Please design the base plate that holds a small desktop robot arm to a bench. Datum: the vertical swing axis and the bench surface.

- Bench: four screws in 4 mm holes on a 59 mm square about the axis.
- Neck: a 35 mm column whose lower face lies 8 mm above the bench. It has a spigot, 11 mm in diameter and 3 mm long, on the axis.
- Four M4 × 30 cap screws (heads 7 mm across, 4 mm high) come up from below at 45° on a 22 mm circle. They must reach 9 mm into threads that begin 25.5 mm above the bench, and their heads must clear it.
- A 3 mm dowel, 11 mm in front of the axis, comes down to 3 mm above the bench and fixes the neck's angle.

The arm tips the neck with 0.43 N m and twists it with up to 1.27 N m. Dry classroom. 300 a year.

The neck's height sets the plate at 8 mm, so I rout it from 8 mm PVC sheet, underside first. The loads are small: 0.43 N m across a 59 mm screw pitch is about 7 N.

The screws have to end 34.5 mm above the bench, which puts their heads' seat at 4.5 mm. Counterbores of 7.5 mm sink the 4 mm heads 0.5 mm clear of the bench and leave 3.5 mm of plate under them. An 11.1 mm bore centres the spigot. The dowel's hole is 3.05 mm wide and stops 3 mm above the bench, so the dowel can't drop through.

The outline is a 65 mm disc with four ears for the bench screws, 70 mm across, and a tail reaching 62 mm behind the axis. A pocket of 40 × 36 mm, 5 mm deep from below, lightens the tail and leaves a 3 mm skin. Its 10 mm corners suit a large cutter. The outline's corners are rounded to 3.2 mm, apart from the two at the tail's end.

The model, in FreeCAD:

```python
"""Foot."""

import math
import FreeCAD as App
import Part
from FreeCAD import Vector

MEDIUM = 8
BLEND = 3.2
LEAD_IN = 0.3
PILOT_PLAY = 0.1
M4_CLEAR = 4.5
M3_CLOSE = 3.05  # the hole for the 3 mm dowel
FOOT_HALF, FOOT_EAR, FOOT_BULGE, FOOT_CORNER = 35, 18.5, 32.5, BLEND
FOOT_TAIL_RADIUS, FOOT_TAIL_HALF = 62, 30
FOOT_NOTCH = [(30, 35), (23.5, 38), (FOOT_TAIL_HALF, 44)]  # between the rear ear and the tail
BENCH_PITCH, BENCH_HOLE = 59, 4
FOOT_POCKET_Y, FOOT_POCKET, FOOT_POCKET_CORNER = 38, (40, 36, 5), 10  # lightens the tail from below
NECK_PILOT_D = 11
FOOT_BORE = NECK_PILOT_D + PILOT_PLAY
NECK_SCREW_CIRCLE, COUNTERBORE_D, COUNTERBORE = 11, 7.5, 4.5
NECK_SCREWS = [Vector(NECK_SCREW_CIRCLE * math.cos(math.radians(45 + 90 * k)),
                      NECK_SCREW_CIRCLE * math.sin(math.radians(45 + 90 * k)), 0) for k in range(4)]
NECK_DOWEL_AT = Vector(0, -NECK_SCREW_CIRCLE, 0)
NECK_DOWEL_Z = 3


def uprights(shape, height):
    """The upright edges of a plate that stands on z = 0."""
    return [edge for edge in shape.Edges if abs(edge.CenterOfMass.z - height / 2) < 1e-3]


def rims(part, diameter, z):
    """The round edges of that diameter at that height."""
    return [edge for edge in part.Edges if isinstance(edge.Curve, Part.Circle)
            and abs(edge.Curve.Radius - diameter / 2) < 1e-3 and abs(edge.Curve.Center.z - z) < 1e-3]


slope = FOOT_HALF - FOOT_EAR  # the ears run in to the bulges at 45 degrees
ear = [(0, slope), (FOOT_EAR, FOOT_HALF), (FOOT_HALF, FOOT_HALF), (FOOT_HALF, FOOT_EAR), (slope, 0)]
tail_y = math.sqrt(FOOT_TAIL_RADIUS ** 2 - FOOT_TAIL_HALF ** 2)
side = [*[(x, -y) for x, y in ear], (FOOT_HALF, FOOT_EAR), (FOOT_HALF, FOOT_HALF), *FOOT_NOTCH]

rim = [(-FOOT_TAIL_HALF, tail_y), *[(-x, y) for x, y in side[:0:-1]], *side, (FOOT_TAIL_HALF, tail_y)]
rim = [Vector(x, y, 0) for x, y in rim]
tail = Part.Arc(rim[-1], Vector(0, FOOT_TAIL_RADIUS, 0), rim[0]).toShape()
plan = Part.Face(Part.Wire([*Part.makePolygon(rim).Edges, tail]))
foot = plan.extrude(Vector(0, 0, MEDIUM))

# the seam of the bulge is turned into the tail
bulge = Part.makeCylinder(FOOT_BULGE, MEDIUM)
bulge.rotate(Vector(0, 0, 0), Vector(0, 0, 1), 90)
foot = foot.fuse(bulge).removeSplitter()

# all corners but the two at the end of the tail
foot = foot.makeFillet(FOOT_CORNER, [edge for edge in uprights(foot, MEDIUM) if edge.CenterOfMass.y < tail_y - 1])

holes = [Part.makeCylinder(BENCH_HOLE / 2, MEDIUM, Vector(x, y, 0))
         for x in (-BENCH_PITCH / 2, BENCH_PITCH / 2) for y in (-BENCH_PITCH / 2, BENCH_PITCH / 2)]
holes.append(Part.makeCylinder(FOOT_BORE / 2, MEDIUM))
holes.append(Part.makeCylinder(M3_CLOSE / 2, MEDIUM - NECK_DOWEL_Z, NECK_DOWEL_AT + Vector(0, 0, NECK_DOWEL_Z)))
foot = foot.cut(holes)
foot = foot.makeChamfer(LEAD_IN, rims(foot, FOOT_BORE, MEDIUM) + rims(foot, M3_CLOSE, MEDIUM))

pocket = Part.makeBox(*FOOT_POCKET, Vector(-FOOT_POCKET[0] / 2, FOOT_POCKET_Y - FOOT_POCKET[1] / 2, 0))
pocket = pocket.makeFillet(FOOT_POCKET_CORNER, uprights(pocket, FOOT_POCKET[2]))
foot = foot.cut(pocket)

for at in NECK_SCREWS:
    foot = foot.cut(Part.makeCylinder(M4_CLEAR / 2, MEDIUM, at))
    foot = foot.cut(Part.makeCylinder(COUNTERBORE_D / 2, COUNTERBORE, at))

result = foot
Part.show(result)
```
